Three servo motors drive a robot's wrist from the rear of its forearm. This part carries them and closes the forearm. Datum: the forearm's rear face, its centre, x along the row of motors.

Motor seats: x −95 at height 12, x 95 at 28, x 0 at 38. Each motor has a 60 mm spigot, 3 high, and four M5 screws on a 75 mm circle at 45°, in flange holes of 6.5 mm. It weighs 2.8 kg and is 68 mm square. The outer two drive belts and must shift 0.75 mm each way along x. The middle one drives a 32 mm coupling on the axis and must be centred.

The forearm offers M8 threads at x ±49, y ±39, and 5 mm dowels at (−20, 39) and (20, −39), standing 7 mm proud. The coupling's clamp screw, at x −11 and height 8, has to be reached from the −y side. Coolant splashes outside. 400 a year.

Three seats at three heights make this a stepped plate. It is milled from 6061-T6, 272 × 96 mm: 12 mm thick at one end, 28 at the other and 38 in the middle. A casting would need the same faces milled, so it would save little.

The middle motor sits in a plain 60 mm bore, and two dowels in holes of 5.02 mm place the plate, so that motor stays in line with its shaft. The outer spigots get slots 60.2 mm wide and 1.5 mm longer than that. They leave the spigots 0.85 mm each way, so the 6.5 mm holes round the M5 screws set the travel: 0.75 mm each way.

All motor threads are 12 mm deep, the full thickness at the thin end. The M8 heads bear 12 mm above the forearm, in counterbores where the plate is thicker. A hole from the −y edge leads to the clamp screw, and an M10×1 plug closes it against coolant. The joints under the plate and under the motors' flanges get liquid sealant, and the screws get threadlocker, which seals their threads.

The part in build123d (millimetres):

```python
"""Motor plate."""

import math
from collections import namedtuple
from build123d import *

LEAD = 0.5  # lead-in chamfer
DOWEL_SLIP = 0.02  # a dowel is tight in its housing; the piece that comes off is reamed this much over
PITCH = {3: 0.5, 4: 0.7, 5: 0.8, 6: 1, 8: 1.25, 10: 1.5, 12: 1.75, 20: 2.5}
CLEAR = {3: 3.4, 4: 4.5, 5: 5.5, 6: 6.6, 8: 9, 10: 11, 12: 13.5, 20: 22}
COUNTERBORE = {4: 7.5, 5: 9.5, 6: 11, 8: 14}
Key = namedtuple("Key", "w length sunk proud")  # DIN 6885; proud is the depth of the hub's keyway
Bolts = namedtuple("Bolts", "m points")


def polar(r, degrees):
    return r * math.cos(math.radians(degrees)), r * math.sin(math.radians(degrees))


def bolt_circle(m, pcd, count, first=0):
    return Bolts(m, tuple(polar(pcd / 2, first + 360 * k / count) for k in range(count)))


def bolt_square(m, width, height):
    return Bolts(m, tuple((x * width / 2, y * height / 2) for x, y in ((1, 1), (-1, 1), (-1, -1), (1, -1))))


Motor = namedtuple("Motor", "side corner waist spigot bolts flange length shaft shaft_length key sockets cap_bolts")
WRIST_MOTOR = Motor(68, 88, 65, 60, bolt_circle(5, 75, 4, 45), 8, 174, 14, 30, Key(5, 20, 3, 2.3), (80, 150), None)
SPIGOT_HEIGHT = 3
PLUG_M = 10
PLUG_PITCH = 1
PLUG_THREAD = 10
REAR_X = 118
MOTOR_SPACING = 95
WRIST_SEATS = ((130, -MOTOR_SPACING), (146, MOTOR_SPACING), (156, 0))  # in the forearm's axes: x runs to the rear, where its rear face lies at REAR_X, and z is the plate's x
PLATE_LENGTH, PLATE_WIDTH, PLATE_CORNER, PLATE_STEP = 272, 96, 36, 37
BELT_TAKE_UP = 0.75  # an outer motor slides this far each way on its screws, and its flange always covers its slot
PLATE_BOLTS, PLATE_DOWELS = bolt_square(8, 98, 78), Bolts(5, ((-20, 39), (20, -39)))
COUPLING_LENGTH = 32
COUPLING_HUB = 11
CLAMP_OFFSET = 11
COUPLING_X = WRIST_SEATS[2][0] - SPIGOT_HEIGHT - 0.5 - COUPLING_LENGTH  # it lies on the shoulder of the motor's shaft


def facing(way, x=0, y=0, z=0):
    """The plane of a face that looks along way."""
    normal = tuple((1 if way[0] == "+" else -1) * (way[1] == a) for a in "XYZ")
    return Plane((x, y, z), x_dir=(0, 0, 1) if way[1] == "X" else (1, 0, 0), z_dir=normal)


def turned(profile, on=Plane.XY, mode=Mode.ADD):
    """Revolves corners (diameter, z) about the plane's normal; a third number rounds that corner."""
    with BuildSketch(Plane(on.origin, x_dir=on.x_dir, z_dir=-on.y_dir), mode=Mode.PRIVATE) as half:
        with BuildLine():
            Polyline([(p[0] / 2, p[1]) for p in profile], close=True)
        make_face()
        for d, z, radius in (p for p in profile if len(p) == 3):
            fillet(half.vertices().sort_by_distance((d / 2, z, 0))[0], radius)
    return revolve(half.sketch, Axis(on.origin, on.z_dir), mode=mode)


def at(plane, point, rise=0):
    return Plane(plane.from_local_coords((*point, rise)), x_dir=plane.x_dir, z_dir=plane.z_dir)


def bore(plane, d, depth, points=((0, 0),), above=0):
    """Flat-bottomed holes into a face; above clears what stands over it."""
    with Locations([at(plane, p, above).location for p in points]):
        Cylinder(d / 2, depth + above, align=(Align.CENTER, Align.CENTER, Align.MAX), mode=Mode.SUBTRACT)


def seat(plane, d, depth):
    """A fitting bore with its lead-in."""
    turned([(0, -depth), (d, -depth), (d, -LEAD), (d + 2 * LEAD, 0), (0, 0)], plane, Mode.SUBTRACT)


def tap_drill(m, pitch=None):
    return round(m - (pitch or PITCH[m]) + 0.01, 1)


def tapped(plane, bolts, depth):
    """Blind threads, drilled three pitches deeper."""
    bore(plane, tap_drill(bolts.m), depth + 3 * PITCH[bolts.m], bolts.points)
    bore(plane, bolts.m, depth, bolts.points)


def counterbored(plane, bolts, depth, above):
    """Clearance holes under the plane on which the heads bear, and the heads' room above it."""
    bore(plane, CLEAR[bolts.m], depth, bolts.points)
    bore(plane, COUNTERBORE[bolts.m], 0, bolts.points, above)


def plug_hole(face, depth):
    bore(face, tap_drill(PLUG_M, PLUG_PITCH), depth)
    bore(face, PLUG_M, PLUG_THREAD, above=2)


CLAMP_SCREWS = (COUPLING_HUB / 2, COUPLING_LENGTH - COUPLING_HUB / 2)
CLAMP_HOLE = facing("-Y", -CLAMP_OFFSET, -PLATE_WIDTH / 2, COUPLING_X + CLAMP_SCREWS[0] - REAR_X)  # the coupling's clamp screw is reached here

with BuildPart() as plate:
    low, middle, high = (x - REAR_X for x, _ in WRIST_SEATS)
    with BuildSketch():
        RectangleRounded(PLATE_LENGTH, PLATE_WIDTH, PLATE_CORNER)
    extrude(amount=high)
    for side, level in ((-1, low), (1, middle)):
        with Locations((side * (PLATE_STEP + 60), 0, level + 20)):
            Box(120, 120, 40, mode=Mode.SUBTRACT)
        with BuildSketch():  # the outer motors slide to tension their belts
            with Locations((side * MOTOR_SPACING, 0)):
                SlotCenterToCenter(2 * BELT_TAKE_UP, WRIST_MOTOR.spigot + 0.2)
        extrude(amount=high, mode=Mode.SUBTRACT)
    seat(Plane.XY.offset(high), WRIST_MOTOR.spigot, high)
    for x, z in WRIST_SEATS:
        tapped(facing("+Z", z, 0, x - REAR_X), WRIST_MOTOR.bolts, low)
    counterbored(Plane.XY.offset(low), PLATE_BOLTS, low, high)
    bore(Plane.XY, PLATE_DOWELS.m + DOWEL_SLIP, 0, PLATE_DOWELS.points, 8)
    plug_hole(CLAMP_HOLE, PLATE_WIDTH / 4)

result = plate.part
```
